A fuse link blows inside this tube, which must hold the gas pressure, insulate 12 kV and carry the fuse holder's end fittings. Distances run from the upper end.

- Length between the fittings' floors: 300 mm. Each fitting covers 38 mm; at least 200 mm must stay bare.
- The fittings are 32 mm outside and need at least 2 mm of wall; their bores follow the tube.
- A fibre liner, 20.1 mm outside, is bonded in with 0.2 mm of epoxy a side.
- Each fitting is also keyed by one radial 4 mm pin, at 13 and 293.5 mm, both on the same line.
- Gas: assume 20 MPa until tested.
- When the holder drops open, a short couple estimated at 150 N·m bends the tube at the lower fitting.
- Sun, rain, −40 to +40 °C.
- Quantity: 20,000 a year.

Pressure wants hoop strength and the drop wants bending strength, both in an insulator. Filament-wound glass-epoxy tube gives all three. It is sawn to length from stock, drilled, and painted against sunlight with the ends masked for bonding.

The 20.5 mm bore leaves the liner's bond gap. I choose 27 mm outside, which leaves the fittings 2.4 mm of wall with 0.1 mm for epoxy. The tube's own wall is then 3.25 mm.

The wall is too thick for the thin-wall formula. Hoop stress at 20 MPa is highest at the bore: 20 × (27² + 20.5²)/(27² − 20.5²) = 74 MPa. The 150 N·m couple on 1,290 mm³ gives 116 MPa along the tube, so the winding needs enough fibre lengthwise. At 25 mm outside it would be 178 MPa.

Two 4.2 mm radial holes go through one wall only and take the key pins. Both lie under the fittings, so 224 mm of bare tube stays unbroken.

The part in OpenSCAD (millimetres):

```openscad
// Fuse tube.

$fn = 96;

TUBE_D = 27;
LINER_D = 20.5;
BOND = 0.1;
SHOULDER_X = -113;
MOUTH_X = 197;
FERRULE_D = 32;
UPPER_FLOOR = 7;
LOWER_LIP = 3;
TUBE_X = SHOULDER_X + UPPER_FLOOR;
TUBE_L = MOUTH_X - LOWER_LIP - SHOULDER_X - UPPER_FLOOR;
KEY_D = 4;
KEY_TILT = 48;
KEY_X = [-93, 187.5];
eps = 0.01;

module sleeve(outer, inner, length) {
    difference() {
        cylinder(d = outer, h = length);
        translate([0, 0, -eps])
            cylinder(d = inner, h = length + 2 * eps);
    }
}

// Where a ferrule's pin enters, Z pointing out.
module key_seat(x) {
    translate([x, 0, 0])
        rotate([-KEY_TILT, 0, 0])
            translate([0, 0, FERRULE_D / 2])
                children();
}

difference() {
    rotate([0, 90, 0])
        sleeve(TUBE_D, LINER_D, TUBE_L);
    for (x = KEY_X)
        key_seat(x - TUBE_X)
            translate([0, 0, -FERRULE_D / 2])
                cylinder(r = KEY_D / 2 + BOND, h = FERRULE_D / 2);
}
```
